A toy's drive needs a clutch that slips at 0.07 N m when a child holds the vehicle. This is its inner half, keyed to a cross axle 4.7 mm across with 1.8 mm arms; 30,000 are needed a year. It works inside a nylon gear with a bore of 6.6 mm radius, 6.6 mm deep, and has to centre that gear. The bore has 18 notches 0.35 mm deep, each with a steep flank of 3 degrees and a shallow one of 11. The gear drives clockwise, seen from its open end, and each steep flank faces that way. The clutch may slip for minutes at a time, indoors and dry.

Slipping means bending something thousands of times, so the hub is one acetal moulding with its springs built in. Three arms spread the load: 0.07 / 3 / 0.0066 = 3.5 N at each nose.

Each arm runs 87 degrees round the hub and trails clockwise from its root, so the drive pulls on it and can't buckle it. The nose is bent 0.15 mm in its notch, which takes up play, and 0.5 mm to climb out. The arm thickens from 0.8 mm at the nose to 1.3 mm at the root, so it bends along its whole length, and the root is rounded. I estimate about 30 MPa there; the slip torque is to be tested.

The roots stand out to 6.5 mm radius and centre the gear with 0.1 mm of clearance. The hub is 6.4 mm long, 0.2 mm less than the bore's depth. It is fed in a pocket of its face, and the melt runs out along each arm. Its two streams round the axle hole meet opposite the pocket, and the knit line there mustn't lie in a root, where an arm is bent most. So the pocket is centred at 225 degrees from +x, beside the root that stands from 207 to 236 degrees, and the streams meet at about 45 degrees, midway between the other two roots. A pocket at 45 degrees would put the knit line into that root. The pocket's radius is 3.7 mm, the same as that of the hub's round middle; one of 4.2 mm would cut 0.5 mm into the root beside it.

The part in CadQuery (millimetres):

```python
"""Clutch hub. Three springy arms trail clockwise from roots that centre the gear. The steep flanks of its notches pull on their noses, and press them in when the drive is held.
Each arm thickens toward its rounded root, so that it bends evenly along its length."""

from math import cos, degrees, radians, sin, tan
import cadquery as cq

U = 8  # hole grid
THICK = 7.8  # an element along its holes
WIDE = 7.4  # a beam across its holes
AXLE, AXLE_ARM = 4.7, 1.8  # cross axle
SOCKET, SOCKET_ARM = AXLE - 0.04, AXLE_ARM + 0.02  # cross hole at its narrow ring: it grips two of the axle's tips, and the arms don't wedge it open
SOCKET_FREE = AXLE + 0.15  # across the other two tips, so that the ring springs oval and a hand slides it on
PLAY = U - THICK
LEAD_IN = 0.3
DRAFT = 0.6
GATE_SUNK = 0.6  # room for a gate's vestige beside another piece: its depth
HUB_POCKET_R = 3.7  # as far as the hub's round middle goes, so that the pocket stays out of the root beside it
GRIP_LONG = 2.7  # of a cross hole's ring
CLUTCH_R = 6.6
CLUTCH_FLOOR = 1.2
NOTCH_DEEP = 0.35
NOTCH_STEEP = 3
CLUTCH_ARMS, ARM_INSIDE, ARM_ROOT, ARM_SPAN, ARM_PRELOAD = 3, 5.3, 17, 87, 0.15
ARM_NECK, ARM_MID, ARM_BASE, ARM_FILLET = 0.8, 0.95, 1.3, 0.8  # an arm's thickness from its nose to its root, and the root's radius


def polar(r, angle):
    return r * cos(radians(angle)), r * sin(radians(angle))


def turned(*points):
    """A solid of revolution about z, from (r, z) corners."""
    return cq.Workplane("XZ").polyline(points).close().revolve(360, (0, 0), (0, 1))


def cross(across, arm, along_y):
    return (
        cq.Sketch()
        .rect(across + 1, arm)
        .circle(across / 2, mode="i")
        .rect(arm, across + 1)
        .circle(along_y / 2, mode="i")
        .clean()
    )


def cross_hole(long=THICK, tips=SOCKET, arm=SOCKET_ARM):
    """The kit's cross hole, which grips along x. It widens from its ring to a lead-in at each end."""
    ring = min(GRIP_LONG, long / 2)
    deep = (long - ring) / 2
    grown = 2 * deep * tan(radians(DRAFT + 0.2))
    mouth = (
        cq.Workplane("XY")
        .workplane(offset=-long / 2)
        .placeSketch(cross(tips + grown, arm + grown, SOCKET_FREE + grown))
        .extrude(deep, taper=DRAFT + 0.2)
        .union(turned((0, -long / 2), (2.1, -long / 2), (1.1, 2 * LEAD_IN - long / 2), (0, 2 * LEAD_IN - long / 2)))
    )
    return (
        cq.Workplane("XY")
        .workplane(offset=-ring / 2)
        .placeSketch(cross(tips, arm, SOCKET_FREE))
        .extrude(ring)
        .union(mouth)
        .union(mouth.mirror("XY"))
    )


def gate_pocket(face):
    """A quarter of a hub's face, between two arms of its cross hole, is sunk for the gate."""
    return turned(
        (0, face - GATE_SUNK), (HUB_POCKET_R, face - GATE_SUNK), (HUB_POCKET_R + 0.1, face), (0, face)
    ).intersect(cq.Workplane("XY").box(U, U, 2 * U, centered=(False, False, True)))


long, outer, bore, sunk = THICK - CLUTCH_FLOOR - PLAY, ARM_INSIDE + ARM_NECK, CLUTCH_R - 0.1, WIDE / 2 - 0.1
tip, neck, foot, root_end = -5, 3 * NOTCH_STEEP, CLUTCH_R + ARM_PRELOAD, ARM_SPAN + ARM_ROOT
inner = bore - ARM_BASE
slot_end = (inner + WIDE / 2) / 2
base = ARM_SPAN - degrees(inner / slot_end - 1)  # where the slot's round end begins
middle = (neck + base) / 2
arm = (
    cq.Workplane("XY")
    .moveTo(*polar(ARM_INSIDE, tip))
    .lineTo(*polar(foot + 0.1, tip))
    .lineTo(*polar(foot + NOTCH_DEEP, 0))
    .lineTo(*polar(foot, NOTCH_STEEP))
    .lineTo(*polar(outer, neck))
    .threePointArc(polar(ARM_INSIDE + ARM_MID, middle), polar(bore, base))
    .threePointArc(polar(bore, ARM_SPAN), polar(bore, root_end - 2))
    .lineTo(*polar(outer, root_end))
    .lineTo(*polar(WIDE / 2 + ARM_FILLET, root_end))
    .tangentArcPoint(polar(sunk, root_end + 12), relative=False)
    .lineTo(*polar(sunk, base - 4))
    .threePointArc(polar(slot_end, ARM_SPAN), polar(inner, base))
    .threePointArc(polar(ARM_INSIDE, middle), polar(ARM_INSIDE, tip))
    .close()
    .extrude(long / 2, both=True)
)
part = cq.Workplane("XY").circle(WIDE / 2).extrude(long / 2, both=True, taper=DRAFT)
for i in range(CLUTCH_ARMS):
    part = part.union(arm.rotate((0, 0, 0), (0, 0, 1), i * 360 / CLUTCH_ARMS))
part = part.cut(cross_hole(long))
part = part.cut(gate_pocket(long / 2).rotate((0, 0, 0), (0, 0, 1), 180))  # the melt's streams meet opposite it, midway between two roots

result = part
```
